Please lay out the winding for one tooth of a three-phase wheel motor. Nine such coils in series make a phase, and a motor has 27, so we use 270,000 a year.

- Duty: 3.5 N m at 250 rpm from 24 V, 8 N m for 3 s.
- Field: 1.1 T peak at radius 44.3, over a 22 mm core; winding factor 0.945.
- Tooth: 4.4 wide, with 0.2 film on each flank. Its ends are rounded by insulators of radius 2.2, centred 0.5 beyond the core.
- Room along the tooth, from the motor's axis: 29.9 to 42.8. The next teeth stand at 13.3 degrees with the same coil.
- Other wiring begins 15.8 from the core's middle. Both leads must end on that side.

The winding may reach 130 °C.

Speed on 24 V sets the turns. With 20 a coil, a phase of 180 gives 2 × 180 × 1.1 × 0.022 × 0.0443 × 0.945 = 0.365 V s/rad, or about 0.60 N m/A. At 250 rpm that uses 16 V and leaves the rest for resistance. Rated torque takes 5.8 A.

The wire is enamelled copper, 0.85 mm, wound straight on the tooth. The first layer has 13 turns at 0.9 mm pitch; a fourteenth would run into the 42.8 limit. The second layer comes back with 7 turns from the outer end, where the slot is widest. An eighth would touch the next coil.

Half turns over the rounded insulators keep the bends gentle and the ends within 15.5 mm of the core's middle. Start and finish both stand up to 13.3 mm on the connection side.

A coil takes about 1.3 m of wire and has 0.04 ohm cold.

The part in CadQuery (millimetres):

```python
"""Coil."""

import cadquery as cq

SHEETS = 44
SHEET_T = 0.5
STACK_HALF = SHEETS * SHEET_T / 2
TOOTH_W = 4.4
LINER_T = 0.2
WIRE_D, WIRE_PITCH, FIRST_TURN, TURNS_IN, TURNS_OUT = 0.85, 0.9, 30.4, 13, 7
LAYER_AT = TOOTH_W / 2 + LINER_T + WIRE_D / 2 + 0.02
TURN_Z, LEAD_Z = STACK_HALF + 0.3, 13.3       # where the end turns begin, and where the leads end


def coil_runs():
    """Where each straight run of the wire lies beside a tooth on +x: out along the tooth in the first layer, back in the second."""
    first = [(FIRST_TURN + k * WIRE_PITCH / 2, (-1) ** k * LAYER_AT) for k in range(2 * TURNS_IN)]
    turn_back, outer = first[-1][0] + WIRE_PITCH / 3, LAYER_AT + WIRE_PITCH
    return [*first, (turn_back, outer), *((turn_back - (k + 0.7) * WIRE_PITCH / 2, (-1) ** k * outer) for k in range(1, 2 * TURNS_OUT))]


def make_coil():
    runs = coil_runs()
    wire = []
    z = LEAD_Z
    for k, (here, there) in enumerate(zip(runs, runs[1:])):
        way = 1 if k % 2 else -1
        wire.append(cq.Edge.makeLine(cq.Vector(*here, z), cq.Vector(*here, way * TURN_Z)))
        z = way * TURN_Z
        start, end = cq.Vector(*here, z), cq.Vector(*there, z)
        top = (start + end) * 0.5 + cq.Vector(0, 0, way * (end - start).Length / 2)
        wire.append(cq.Edge.makeThreePointArc(start, top, end))
    wire.append(cq.Edge.makeLine(cq.Vector(*runs[-1], z), cq.Vector(*runs[-1], LEAD_Z)))

    return (
        cq.Workplane("XY", origin=(*runs[0], LEAD_Z))
        .circle(WIRE_D / 2)
        .sweep(cq.Wire.assembleEdges(wire), transition="transformed")
    )


result = make_coil()
```
